The rotating tool of a pick-and-place robot hangs in one thin crossed-roller bearing, pushed into the platform from below. Something must keep its outer ring there and carry the lower seal.

Depths are from the platform's underside, radii from the tool axis:

- The bearing is 51 mm outside and ends 1.3 mm below the underside. The outer ring's face may be pressed outside 24 mm radius.
- The seal is 48 mm outside and 3 mm high, and sits directly under the bearing.
- A tool flange of 75 mm diameter turns 5 mm below the underside; nothing may touch it.
- Screw heads of the platform's rails begin at 38 mm radius.
- Load: 180 N downwards and 10 N m of tilt.
- The ring must be clamped firmly whatever its width tolerance.
- One per robot, 100 a year.

Between the platform and the turning flange there are only 5 mm, and that sets everything here. The part is a ring 4 mm thick and 72 mm across, inside the rail screws' heads.

A recess of 51.03 mm, 1 mm deep, centres it on the bearing and presses the outer ring outside 24 mm radius. Since the bearing stands out 1.3 mm, a gap of 0.3 mm stays to the platform, so the screws always bear on the ring. The lower face is then 4.3 mm down, 0.7 mm clear of the flange.

The remaining 3 mm of thickness is a 48 mm bore, exactly the seal's height. Recess and bore are turned in one chucking, which keeps the seal true to the bearing.

Eight M3 screws on a 62 mm circle are countersunk flush. Tilt adds 4 × 10 / (8 × 0.062) = 81 N to the worst one, which is little. Anodised 6061 keeps it light.

The model, in CadQuery:

```python
"""Bearing retainer. Its recess centres on the outer ring, and its bore holds the lower seal.

z = 0 is its lower face, 4.3 mm below the platform's underside, and z points up to the platform.
"""

import cadquery as cq

CLEAR = {3: 3.4, 4: 4.5, 5: 5.5, 6: 6.6, 8: 9, 10: 11}
SINK = {3: 6.8, 5: 11.3}  # countersinks for ISO 10642
LEAD_IN = 0.5
PILOT_PLAY = 0.03
TOOL_BEARING = (40, 43.5, 51, 5)  # one preloaded crossed-roller ring, good for 60 N m of tilt
LIP_D = 48
TOOL_SEAL_W = 3
RETAINER_D, RETAINER_T, RETAINER_PCD = 72, 4, 62

retainer = (
    cq.Workplane("XY")
    .circle(RETAINER_D / 2)
    .extrude(RETAINER_T)
    .faces(">Z")
    .workplane(origin=(0, 0, 0))
    .cboreHole(LIP_D, TOOL_BEARING[2] + PILOT_PLAY, RETAINER_T - TOOL_SEAL_W)
)

# The chamfer at the mouth of the bore
retainer = retainer.faces("<Z").edges(cq.selectors.RadiusNthSelector(0)).chamfer(LEAD_IN)

retainer = (
    retainer.faces("<Z")
    .workplane(origin=(0, 0, 0))
    .polarArray(RETAINER_PCD / 2, 22.5, 360, 8)
    .cskHole(CLEAR[3], SINK[3], 90)
)

result = retainer
```
